Condensate runs down a proofer's shut door and would wet the floor where the baker stands. Something has to catch it below the door, which is 888 wide with its glass face 72 ahead of the casing's front frame. The catcher is fixed to that frame. Above the casing's underside, castor stems end at 2 and the lower hinge begins at 23, so it must fit between. It is wiped out by hand, with food cleaners, and 300 are made a year.

This is a shallow tray: a flat floor with four edges folded up 18. It fits the 21 between stems and hinge with room to fit and weld it.

At 900 x 76 it reaches 6 past the door at each side and 4 ahead of the glass, so drops from the shut door's face land inside. Filled to the brim it would hold 898 x 74 x 17, about 1.1 litres. There is no drain hole, so it relies on being wiped; that is the price of having no hose at the front.

I use 304 sheet, 1.2 thick, for standing water and cleaners, cut by laser and folded. The folded corners meet with a 0.4 gap, and at the foot of each the folds leave a hole up to 2.4 square. Gap and hole are still open in the model and have to be welded shut and ground, both to hold water and to spare the hand that wipes it. The laser leaves the upper edges square, and so they could cut that hand: they are deburred and rounded to 0.5 all round before the ledge is welded on, which leaves a flat of 0.2 along the top of the sheet. The rear edge stands flat against the frame and gives a long line to weld.

The model, in CadQuery:

```python
"""Drip ledge.

Its origin is the middle of its underside, which stands 4 above the casing's underside; the front is toward -y.
FRONT and LEDGE_Y count back from the door's glass face.
"""

import math

import cadquery as cq

SHEET = 1.2
SEAM = 0.4  # between flanges
FRONT = 72  # face of the front frame
LEDGE_W = 900
LEDGE_Y = -4
LEDGE_H = 18
EDGE_R = 0.5  # upper edges, for the hand that wipes


def flange(bend, leg, reach, t):
    """A flange that rises from the x axis, with the lengths of its bend and of its leg."""
    r = 2 * t
    c = math.sqrt(0.5)
    part = (
        cq.Workplane("YZ")
        .moveTo(0, r)
        .threePointArc((r - r * c, r - r * c), (r, 0))
        .lineTo(r, t)
        .threePointArc((r - t * c, r - t * c), (t, r))
        .close()
        .extrude(bend / 2, both=True)
    )
    upright = cq.Workplane("XY", origin=(0, 0, r)).box(
        leg, t, reach - r, centered=(True, False, False)
    )
    return part.union(upright)


def pan(width, height, reach, t=SHEET):
    """A sheet on z = 0, its four edges bent up to this outside height; the long edges shut the corners."""
    r = 2 * t
    part = cq.Workplane("XY").box(
        width - 2 * r, height - 2 * r, t, centered=(True, True, False)
    )
    long_edge = flange(width - 2 * r, width, reach, t).translate((0, -height / 2, 0))
    short_edge = flange(height - 2 * r, height - 2 * (t + SEAM), reach, t).translate(
        (0, -width / 2, 0)
    )
    for edge, angle in [(long_edge, 0), (short_edge, 90), (long_edge, 180), (short_edge, 270)]:
        part = part.union(edge.rotate((0, 0, 0), (0, 0, 1), angle))
    return part


result = pan(LEDGE_W, FRONT - LEDGE_Y, LEDGE_H).faces(">Z").edges().fillet(EDGE_R)
```
